- Sits on a gearmotor's output shaft and pulls the coupler of a tilting mechanism.
- Seen from the front, datum on the motor's axis, x right, z up.
- Output shaft: 10 mm, 10 mm long beyond its shoulder, with a 3 mm key opposite the crank pin.
- Coupler: runs in front, on an 8 mm shoulder screw with an M6 thread, 24 mm from the axis.
- Stroke: 116 degrees, ending with the pin at −11 degrees.
- Overtravel stop: a fixed sleeve, 18 mm in diameter, centred at (28, 16). The crank must meet it with the pin at −4 degrees.
- 12 N m at the current limit; up to 1,110 N from the coupler, 510 N from the stop.
- Needed: 3,000 a year.

The stop sets the outer end. With the pin at −4 degrees, its centre is 18 mm from the sleeve's. The sleeve takes 9 of that, so the eye has a radius of 9 mm and touches with its round edge.

The crank is cut from 10 mm plate, which uses the full length of the shaft. At 12 N m the key pushes with 12,000 / 5.6 = 2,100 N on a flank 1.2 mm high and 9.5 long, of which the hole for the M4 screw on the key takes 2.6: about 260 MPa, nearly three quarters of what S355 stands.

A 26 mm hub leaves room round the keyway for an M4 screw, which bears on the key and holds the crank on the shaft. From there a tapered limb runs to the eye, tapped M6 for the pin. Laser cutting gives the outline; the bore is reamed and broached afterwards.

The model, in OpenSCAD:

```openscad
// Crank. On the tilt gearbox's shaft; drawn with the pin at 0 degrees, y up, and z from the shaft's shoulder toward the front

$fn = 96;
eps = 0.01;

LEAD = 0.5;
HUB_R = 13;
EYE_R = 9;
KEY_ANGLE = 180;
LINK_T = 10;
CRANK = 24;
// DIN 6885 on 10 mm
CRANK_BORE = 10;
CRANK_KEY = 3;
CRANK_KEY_TOP = 6.4;
PIN_THREAD = 6;

// A bore through plate of thickness t, with its DIN 6885 keyway and the M4 hole of a set screw on the key.
module keyed_bore(d, key, top, t) {
    translate([0, 0, -eps])
        cylinder(h = t + 2 * eps, r = d / 2);
    translate([0, 0, t - LEAD])
        cylinder(h = LEAD + eps, r1 = d / 2, r2 = d / 2 + LEAD + eps);
    rotate([0, 0, KEY_ANGLE]) {
        translate([0, -key / 2, -eps])
            cube([top, key, t + 2 * eps]);
        translate([0, 0, t / 2])
            rotate([0, 90, 0])
                cylinder(h = HUB_R + 2, r = 2);
    }
}

// A hub with a tapered limb to an eye: its place and radius.
module link_outline(at, r) {
    hull() {
        circle(HUB_R);
        translate(at)
            circle(r);
    }
}

difference() {
    linear_extrude(LINK_T)
        link_outline([CRANK, 0], EYE_R);
    keyed_bore(CRANK_BORE, CRANK_KEY, CRANK_KEY_TOP, LINK_T);
    translate([CRANK, 0, -eps])
        cylinder(h = LINK_T + 2 * eps, r = PIN_THREAD / 2);
}
```
